- Two of these carry a boat's oil cooler along one side of the engine bay; 80 a year.
- Cooler: 55 kg, with four M10 threads, 25 mm deep, in its back. They are 670 mm apart along the boat and 500 mm apart up the post.
- The posts stand on a level rail, 100 mm wide, and lean inward by 13° to follow the bodywork.
- Measured up the post from the rail, the lower threads are at 350 mm and the cooler's top edge at 945 mm. The post must stay below that edge.
- The bolts come from the inner side and must be tightened fully.
- Load: three times the cooler's weight sideways, 810 N on each post at 600 mm.
- Outdoors, wet.

Square tube suits a post that is bent both ways and gives the cooler a flat seat. I saw 50 × 50 × 4 S355 tube to 900 mm, with the foot cut at 13° so that it stands flat on the rail for welding.

At the foot, 810 N × 0.6 m = 486 N m on the round-cornered tube's 9.5 cm³ gives about 51 MPa, far below yield.

Two holes pass right through at 350 and 850 mm. They are 16.2 mm wide, not 11, because each takes a 16 mm crush tube round its M10 bolt; without it, tightening would squeeze the hollow section. The post ends 50 mm above the upper hole, hidden behind the cooler. Its top is cut square for a closing cap.

The part in OpenSCAD (millimetres):

```openscad
// Cooler post, drawn lying: X runs up it from the rail, Z outward to the cooler.

$fn = 96;

STAY = [50, 50, 4];
CRUSH_10 = [16, 2.5];  // tube that carries an M10 bolt's clamping force through a hollow section
CRUSH_HOLE_10 = CRUSH_10[0] + 0.2;
LEAN = 13;
COOLER_AT = 600;
COOLER_PITCH = 500;
COOLER_POST = COOLER_AT + COOLER_PITCH / 2 + 50;

section = STAY;
length = COOLER_POST;
start = -LEAN;
end = 0;
holes = [for (s = [-1, 1]) COOLER_AT + s * COOLER_PITCH / 2];

over = section[0] + section[1];

module rounded_rectangle(w, h, r) {
    offset(r = r)
        square([w - 2 * r, h - 2 * r], center = true);
}

module tube_profile() {
    w = section[0];
    h = section[1];
    wall = section[2];
    difference() {
        rounded_rectangle(w, h, 2 * wall);
        rounded_rectangle(w - 2 * wall, h - 2 * wall, wall);
    }
}

// Side view of the post between its two end cuts
module between_cuts() {
    rotate([90, 0, 0])
        linear_extrude(height = 2 * over, center = true)
            polygon([
                [-over * tan(start), -over],
                [length - over * tan(end), -over],
                [length + over * tan(end), over],
                [over * tan(start), over]
            ]);
}

difference() {
    intersection() {
        translate([-over, 0, 0])
            rotate([90, 0, 90])
                linear_extrude(height = length + 2 * over)
                    tube_profile();
        between_cuts();
    }
    for (x = holes)
        translate([x, 0, 0])
            cylinder(d = CRUSH_HOLE_10, h = 2 * over, center = true);
}
```
